A fogger's removable tank stands over an open well, and this gasket keeps fog and fan air from escaping between them. Seen from above, with y rearward from the fogger's middle, the well's mouth is 178.4 mm wide from y -86 to 71, with corners of about 16 mm radius, and goes on as a neck 84.5 mm wide to y 154. Eight pads on the well's rim hold the tank's flat plastic underside 2 mm above it; the nearest begin 100 mm to either side and at y -97. The tank weighs about 3 kg when empty, and can sit 1 mm off its place to any side. Staff lift the tank off daily, the fan's pressure is slight, and the foggers need 500 a year, all wet with weak chlorine disinfectant.

The pads set the gap, so the gasket only has to fill it and must never hold the tank up. Soft foam, 3 mm thick, is squeezed by a third to 2 mm. The ring covers about 4950 mm², so the empty tank's 29 N press it with only 5.9 kPa. The foam must therefore need no more than 4 kPa at a third, which makes 20 N. Common closed-cell sponge needs 14 kPa or more at a quarter, some 70 N, and would hold the tank up. The foam has a skin, but its cut edges are bare, and open foam would soak up disinfectant there. So I take a very soft, semi-closed-cell EPDM foam, which takes up little and stands weak chlorine.

It is one closed ring that follows well and neck together, so there is no butt joint to leak. The band is 6 mm wide. With the tank centred, its inner edge stays 0.8 mm outside the well's mouth, and 1.8 mm outside the neck's, and its outer edge keeps 4 mm from the nearest pads. With the tank 1 mm off, 0.2 mm of foam hangs over the well, which does no harm, and 3 mm are left at the pads.

A flat shape like this is cut from sheet on a steel-rule die, which costs little for 500 a year. The sheet is self-adhesive. I stick it to the tank's underside, where it comes off with the tank and can be rinsed and inspected, and the well's rim stays plain to wipe.

The model, in FreeCAD:

```python
"""Well gasket. Soft, skinned foam round the well, squeezed from 3 to 2 by the tank."""

import math

import FreeCAD as App
import Part
from FreeCAD import Vector

WELL_W = 176
WELL_FRONT = -85
WELL_BACK = 70
WELL_R = 15
DUCT_W = 84
DUCT_BACK = 154
GASKET_T = 3


def outline(*points):
    """A polygon of (x, y, corner radius)."""
    corners = [Vector(x, y, 0) for x, y, radius in points]
    arcs = []
    for i, corner in enumerate(corners):
        radius = points[i][2]
        before = (corners[i - 1] - corner).normalize()
        after = (corners[(i + 1) % len(corners)] - corner).normalize()
        half = before.getAngle(after) / 2
        setback = radius / math.tan(half)
        middle = (before + after).normalize() * (radius / math.sin(half) - radius)
        arcs.append(Part.Arc(corner + before * setback, corner + middle, corner + after * setback))
    edges = []
    for i, arc in enumerate(arcs):
        edges.append(Part.LineSegment(arcs[i - 1].EndPoint, arc.StartPoint).toShape())
        edges.append(arc.toShape())
    return Part.Face(Part.Wire(edges))


def well_plan(grow, duct=False):
    """The well's outline at the foot of its sloping walls, so smaller than its mouth, moved out by grow; with duct, the neck's as well."""
    x, front, back, r = WELL_W / 2 + grow, WELL_FRONT - grow, WELL_BACK + grow, WELL_R + grow
    neck = [(DUCT_W / 2 + grow, back, 3), (DUCT_W / 2 + grow, DUCT_BACK + grow, 8 + grow)] if duct else []
    left = [(x, front, r), (x, back, r), *neck]
    return outline(*left, *[(-u, v, r) for u, v, r in left[::-1]])


gasket = well_plan(8, duct=True).extrude(Vector(0, 0, GASKET_T))
gasket = gasket.cut(well_plan(2, duct=True).extrude(Vector(0, 0, GASKET_T)))

result = gasket
Part.show(result)
```
